A robot's head turns 45 degrees each way on this shaft. The head's cables, a 7 mm braided bundle with small plugs, must pass up the middle.

Heights count from the top face of the upper bearing. Both bearings are sealed 6805 (25 × 37 × 7); the upper one fills 0 to −7 mm and the lower one −51 to −58 mm. Their inner rings are 28.8 mm across outside. A drive gear with a 25 mm bore sits under the lower bearing, from −58 to −75 mm, with an M5 set screw at −64 mm. It must be held from below by a standard circlip. On top, at +30 mm, sits the head's yoke, a 3 mm plate with a 20 mm cable hole and four 3.4 mm holes on a 24 mm square.

Head and yoke weigh about 1.7 kg. Their drives give way at 1 N m in the turn and 2 N m in the nod. We make 500 robots a year.

The drives load the shaft little: 2 N m over bearings 51 mm apart is about 40 N each. Neither drive gives way to a sideways push, though. 100 N at the crown, some 225 mm above the upper bearing, puts about 550 N on that bearing and 20 MPa in the shaft. A 6805 stands over 2 kN at rest, and 6061-T6 yields at about 275 MPa. The cables decide the section instead. An 18 mm bore leaves room to thread the plugs beside the bundle, and its rims are countersunk to spare the braid. Turned 6061-T6 aluminium is strong enough and light.

- The journal is 24.99 mm, so the bearings slide on by hand.
- Above the upper bearing the shaft steps to 28.5 mm. That presses on the inner ring and stays clear of the seal.
- A groove of 23.9 mm under the gear takes a 25 mm circlip. Shoulder, bearings and gear then stack up, and the head can't be lifted out.
- A flat 1 mm deep meets the set screw, so the gear can't creep round. It still leaves 2.5 mm of wall over the bore.
- The top flange, 44 × 6 mm, has four M3 threads for the yoke.

CAD program (build123d, mm):

```python
"""Neck shaft. Hollow for the head's cables; its origin is at its lower end."""

from functools import cache
from build123d import *

SLIDE_ON = 0.01
HOUSING_TOP = 1262
NECK_D, NECK_BORE, NECK_LOW, NECK_FLAT, NECK_FLANGE, YOKE_Z, YOKE_PITCH = 25, 18, 1183, 11.5, (44, 6), 1292, 24
NECK_COLLAR_D = 28.5
CLIP_GROOVE = (23.9, 1.3)
GEAR_SCREW_Z = 11
GEAR_Z = 1187
UP = (Align.CENTER, Align.CENTER, Align.MIN)
DOWN = (Align.CENTER, Align.CENTER, Align.MAX)


@cache
def sleeve(bore, d, length, align=UP):
    with BuildPart() as ring:
        Cylinder(d / 2, length, align=align)
        Hole(bore / 2)
    return ring.part


seat, top = HOUSING_TOP - NECK_LOW, YOKE_Z - NECK_LOW
with BuildPart() as shaft:
    Cylinder((NECK_D - SLIDE_ON) / 2, seat, align=UP)
    chamfer(shaft.edges().sort_by(Axis.Z)[0], 0.5)
    with Locations((0, 0, top)):
        Cylinder(NECK_COLLAR_D / 2, top - seat, align=DOWN)
        Cylinder(NECK_FLANGE[0] / 2, NECK_FLANGE[1], align=DOWN)
        with GridLocations(YOKE_PITCH, YOKE_PITCH, 2, 2):
            Hole(3 / 2, NECK_FLANGE[1])
    with Locations(Pos(0, 0, top), Rot(180, 0, 0)):
        CounterSinkHole(NECK_BORE / 2, NECK_BORE / 2 + 0.8, top, 90)
    add(Pos(0, 0, GEAR_Z - NECK_LOW - CLIP_GROOVE[1]) * sleeve(CLIP_GROOVE[0], NECK_D + 1, CLIP_GROOVE[1]), mode=Mode.SUBTRACT)  # DIN 471 groove
    with Locations((0, NECK_FLAT, GEAR_Z - NECK_LOW + GEAR_SCREW_Z)):
        Box(NECK_D, 5, 8, align=(Align.CENTER, Align.MIN, Align.CENTER), mode=Mode.SUBTRACT)

result = shaft.part
```
